A laser range finder spins on top of a household robot. It needs a fixed housing that protects it and hides as little of its view as possible.

Datum: the spin axis, at the faces of three bosses that point down; z up.

- The bosses are 44 mm from the axis, at 125°, 210° and 330°, and take 2.6 mm screws from below. The scanner's carrier is clamped under the housing by the same screws, with its faces at z = -2.
- The spinning head has a radius of 28 mm and ends at z = 28.4. Its beams leave at z = 21.25 through lenses 7.5 mm across.
- The housing rises through a hole of 38.9 mm radius in the robot's cover, whose top is at z = 13.
- A disc 68 mm across and 0.5 mm thick is bonded on top. Nothing may pass z = 32.

When the robot drives under low furniture, the roof can take 30 N from any side. We build 60,000 a year.

The housing is one ABS moulding: a collar, a roof and four posts between them. The slit is 8.5 mm high, from z = 17 to 25.5, so the lenses look out with 0.5 mm to spare above and below. The posts are about 2.5 mm wide and together hide some 17° of the circle.

They are also the weak place. At 30 N each post carries 7.5 N over 8.5 mm. Fixed at both ends, it bends with 32 N mm, which gives roughly 26 MPa where it meets the roof. ABS bears about 40 MPa.

The roof is 1.8 mm thick and clears the head by 1.3 mm. The collar has a 38.5 mm radius, which leaves 0.4 mm in the cover. Three ears 2 mm thick fill the space between bosses and carrier. The core reaches up through the collar to form the underside of the roof, and the posts widen upward to suit. But the core must pass the collar's lip, at a radius of 35.2 mm, and leans in to 35 mm at the roof's edge, so that it shuts cleanly against the half of the mould that draws upward. Up to 0.5 mm of each post stands outside it, in that upper half. There the widening would be an undercut of 0.09 mm a side, so the sides of these outer strips narrow upward by 0.6°. The strips run out just below the roof, where the posts keep their full section.

The model, in CadQuery:

```python
"""Turret. Here z counts from the floor, so the bosses' faces lie at z = 68."""

import math
import cadquery as cq


def polar(r, degrees, centre=(0, 0)):
    return (centre[0] + r * math.cos(math.radians(degrees)), centre[1] + r * math.sin(math.radians(degrees)))


DEEP = 0.6  # degrees, on deep walls
EAR = 2  # thickness of a screwed ear
HEIGHT = 100
TURRET_R, COLLAR_R, SLIT_Z, CAP_T = 35, 38.5, (85, 93.5), 0.5
LIDAR_EAR_Z = 66
LIDAR_SCREWS = [polar(44, a) for a in (125, 210, 330)]


def turned(*profile):
    """A solid of revolution about z from corners (r, z)."""
    return cq.Workplane("XZ").polyline(profile).close().revolve(360, (0, 0, 0), (0, 1, 0))


def bearing(a, b):
    """The direction from a to b, in degrees."""
    return math.degrees(math.atan2(b[1] - a[1], b[0] - a[0]))


def blades(start, end, taper):
    """Four radial blades, whose sides lean in on the way from start to end."""
    foot = 1.2
    tip = foot - (end - start) * math.tan(math.radians(taper))
    blade = (
        cq.Workplane("YZ", origin=(30, 0, 0))
        .polyline([(-foot, start), (foot, start), (tip, end), (-tip, end)])
        .close()
        .extrude(10)
    )
    solids = cq.Workplane("XY")
    for a in range(45, 360, 90):
        solids = solids.union(blade.rotate((0, 0, 0), (0, 0, 1), a))
    return solids


(low, high), top = SLIT_Z, HEIGHT - CAP_T

collar = (
    turned((TURRET_R + 1.4, LIDAR_EAR_Z), (COLLAR_R, LIDAR_EAR_Z), (COLLAR_R - 0.25, low - 1.6), (TURRET_R + 0.2, low), (TURRET_R + 0.25, low - 2.4), (TURRET_R + 1.2, low - 3.4))
    .edges("%CIRCLE")
    .edges(">>Z[-2]")
    .fillet(1.2)
)
cap = (
    turned((TURRET_R - 1.9, high), (TURRET_R, high), (TURRET_R - 0.1, top), (0, top), (0, top - 1.8), (TURRET_R - 2, top - 1.8))
    .faces(">Z")
    .edges("%CIRCLE")
    .fillet(0.6)
)
post = turned((TURRET_R - 1.6, low - 2), (TURRET_R + 0.7, low - 2), (TURRET_R + 0.7, low - 0.5), (TURRET_R - 0.05, high + 0.5), (TURRET_R - 1.85, high + 0.5))
posts = post.intersect(blades(low - 3, high + 1, -DEEP))

# Outside the core, the mould draws upward, and the posts' sides narrow that way
outside = turned((TURRET_R + 0.2, low + 0.05), (TURRET_R + 1, low - 0.35), (TURRET_R + 1, high - 0.05), (TURRET_R, high - 0.05))
outside = outside.cut(blades(low - 0.5, high, DEEP))

body = collar.union(posts).union(cap).cut(outside)

ear = (
    cq.Workplane("XY", origin=(0, 0, LIDAR_EAR_Z))
    .center((44 + COLLAR_R) / 2, 0)
    .slot2D(44 - COLLAR_R + 2 * 3.6, 2 * 3.6)
    .extrude(EAR)
    .cut(cq.Workplane("XY", origin=(0, 0, LIDAR_EAR_Z - 1)).circle(COLLAR_R - 1).extrude(EAR + 2))
)
for at in LIDAR_SCREWS:
    body = body.union(ear.rotate((0, 0, 0), (0, 0, 1), bearing((0, 0), at)))

screws = cq.Workplane("XY", origin=(0, 0, LIDAR_EAR_Z - 1)).pushPoints(LIDAR_SCREWS).circle(3 / 2).extrude(EAR + 2)

result = body.cut(screws)
```
